Ten times a year we build a control box that stands across a cart's frame, and this part closes its front and both sides. Take the box's back plane, its underside and its centre line as datums. The inner chassis already has back, lid and floor; it is 86 mm high, and its lid and floor end 56.2 mm forward of the back plane. Its side tabs have outer faces at ±62.5 and M3 clinch nuts 30 mm forward, at heights 7 and 79. The closed box must also be held to two angle brackets on the frame, whose rear faces stand 1.5 mm forward of the back plane, by M3 screws at ±76.5, height 13, running fore and aft. It works in dry air and carries only handling loads.

Front, sides and fixing flanges can all be one strip of 1.5 mm 5052-H32, laser-cut and bent four times to a hat section. That leaves no seams at the front corners. The inside bend radius is 1.5 mm, equal to the sheet.

The sides' inner faces lie at ±62.5, against the chassis tabs, and four M3 screws through 3.4 mm holes reach the clinch nuts. The outer front face stands 58 mm forward, which leaves 0.3 mm between its inner face and the edges of lid and floor.

At the back the strip turns outward into flanges that reach ±82. The bracket screws pass through slots 3.4 mm wide that are open to the flange's edge, with their round ends centred on ±76.5. Being open, they accept some error in the width across the bends. A second pair of slots sits at height 70.

CAD program (build123d, mm):

```python
"""Box cover. Front, sides and flanges. Its y runs forward from the back of the box."""

from math import atan2, degrees
from build123d import *

LEFT, RIGHT = -1, 1
SIDES = (LEFT, RIGHT)
CLEAR = {2: 2.4, 3: 3.4, 4: 4.5, 5: 5.5, 6: 6.6}
RAIL = 15
FRAME_Y = 84
RAIL_Y = FRAME_Y - RAIL / 2
SHEET = 1.5  # also its inside bend radius
BOX_FRONT, BOX_REAR, BOX_HALF, BOX_HIGH, BOX_FLANGE_Y = -96, -38, 64, 86, 82
BOX_NOTCH_Z = (13, 70)
BOX_SCREW_X = -68
BOX_SCREW_IN = 7


def facing(point, z, x=None):
    """The place at point whose z axis points along z."""
    return Location(Plane(point, x or ((0, 1, 0) if abs(z[0]) > 0.9 else (1, 0, 0)), z))


def folded(line, t, plane=Plane.XY, radius=SHEET):
    """The section of a sheet t thick, bent at this inside radius along a centre line."""
    with BuildSketch(plane) as sketch:
        with BuildLine() as centre:
            FilletPolyline(*line, radius=radius + t / 2)
        path = centre.wire()
        add(Face(path.offset_2d(t / 2, kind=Kind.INTERSECTION)))
        for end, way in ((0, -1), (1, 1)):
            with Locations(Pos(path @ end) * Rot(0, 0, degrees(atan2((path % end).Y * way, (path % end).X * way)))):
                Rectangle(t, 2 * t, align=(Align.MIN, Align.CENTER), mode=Mode.SUBTRACT)
    return sketch.sketch


def hat(half, leg, high):
    """The centre line of a hat section whose feet lie on 0."""
    side = [(half, SHEET / 2), (leg - SHEET / 2, SHEET / 2), (leg - SHEET / 2, high - SHEET / 2)]
    return side + [(-x, y) for x, y in side[::-1]]


COVER_LINE = hat(BOX_FLANGE_Y, BOX_HALF, BOX_REAR - BOX_FRONT)
BOX_SCREW_Z = (BOX_SCREW_IN, BOX_HIGH - BOX_SCREW_IN)

with BuildPart() as cover:
    extrude(folded(COVER_LINE, SHEET), BOX_HIGH, dir=(0, 0, 1))
    with BuildSketch(Plane.XZ):
        with Locations(*[(side * BOX_FLANGE_Y, z) for side in SIDES for z in BOX_NOTCH_Z]):
            SlotCenterToCenter(2 * (BOX_FLANGE_Y - RAIL_Y), CLEAR[3])
    extrude(amount=-SHEET, mode=Mode.SUBTRACT)
    with Locations(*[facing((0, BOX_REAR - BOX_SCREW_X, z), (1, 0, 0)) for z in BOX_SCREW_Z]):
        Hole(CLEAR[3] / 2)

result = cover.part
```
